Inside a robot's base, three mains leads run past a turning pulley. Please design the wall that keeps them apart and holds the leads; it must be earthed. Datum: the pulley's axis and the top of the base plate.

The pulley reaches x = -78, and its belt slants out to x = -81 at y = -20 and further beyond. A cable cassette of 80 mm radius, 15 mm high, lies on the plate around the axis. The inlet's boot ends at x = -98, from 30 mm up. The supply's bracket starts at y = 86.1, and 24 V leads cross above z = 88. The earthed plate is painted and has M4 threads at (-95, -10) and (-95, 76), whose screws get threadlocker. The leads, a 5 mm bundle, pass y = 68 at z = 42 in a P-clip whose M4 screw sits 10.5 mm higher. No load but the leads' pull. 150 a year.

The free strip lies between the belt at x = -81 and the inlet's boot at -98. I put the wall's inner face at x = -84, 6 mm from the pulley and about 3 mm from the belt at the near end. It stops at y = -20, because beyond that the belt comes further out, and at y = 85.5, just short of the supply's bracket. At 80 mm high it stands well above the leads and leaves the 24 V leads their way over the top.

It is one piece of 1.9 mm aluminium 5052-H32, laser-cut and bent once. Two M4 screws hold it down on the plate, but through paint they wouldn't earth it dependably, for their threads carry threadlocker. So I ask the plate's designer to mask the plate from paint under the whole foot and 1 mm past its three free edges, from x = -103 to -84 and from y = -21 to 86.5. The wall stays unpainted too, so that the screws press bare metal on bare metal. The 18 mm foot turns outward, since inward it would land on the cassette.

The clip's screw needs a thread that thin sheet can't give, so a 5.4 mm hole takes a clinch nut at y = 68, z = 52.8. The fitter then drives the screw from the mains side alone.

The part in CadQuery (millimetres):

```python
"""Mains barrier."""

import cadquery as cq

CLEAR = {1.6: 1.8, 2: 2.4, 2.5: 2.9, 3: 3.4, 4: 4.5, 5: 5.5, 6: 6.6}
TRAY_T = 1.9
TRAY_BEND = 2
BARRIER_X, BARRIER_Y, BARRIER_H, BARRIER_FOOT = -84, (-20, 85.5), 80, 18  # a wall between the mains leads and the pulley with its belt
BARRIER_SCREWS, MAINS_CLIP_AT, P_CLIP = [(-95, -10), (-95, 76)], (68, 42.3), (5, 1.2, 10.5)  # the clip's bundle, its band, and how far its screw lies from the leads

MAINS_CLIP_SEAT = cq.Plane(origin=(BARRIER_X - TRAY_T, *MAINS_CLIP_AT), xDir=(0, 0, 1), normal=(-1, 0, 0))
BARRIER_SECTION = [
    (BARRIER_X - BARRIER_FOOT, 0),
    (BARRIER_X, 0),
    (BARRIER_X, BARRIER_H),
    (BARRIER_X - TRAY_T, BARRIER_H),
    (BARRIER_X - TRAY_T, TRAY_T),
    (BARRIER_X - BARRIER_FOOT, TRAY_T),
]
MIDDLE_Y = sum(BARRIER_Y) / 2

barrier = (
    cq.Workplane("XZ", origin=(0, BARRIER_Y[0], 0))
    .polyline(BARRIER_SECTION)
    .close()
    .extrude(-(BARRIER_Y[1] - BARRIER_Y[0]))
    .edges(cq.selectors.NearestToPointSelector((BARRIER_X - TRAY_T, MIDDLE_Y, TRAY_T)))
    .fillet(TRAY_BEND)
    .edges(cq.selectors.NearestToPointSelector((BARRIER_X, MIDDLE_Y, 0)))
    .fillet(TRAY_BEND + TRAY_T)
)

# the screws press the bare foot on the plate, which must be masked from paint there to earth the wall
barrier = (
    barrier.copyWorkplane(cq.Workplane("XY", origin=(0, 0, TRAY_T)))
    .pushPoints(BARRIER_SCREWS)
    .hole(CLEAR[4], TRAY_T)
)

# for a clinch nut
barrier = (
    barrier.copyWorkplane(cq.Workplane(MAINS_CLIP_SEAT))
    .pushPoints([(P_CLIP[2], 0)])
    .hole(5.4, TRAY_T)
)

result = barrier
```
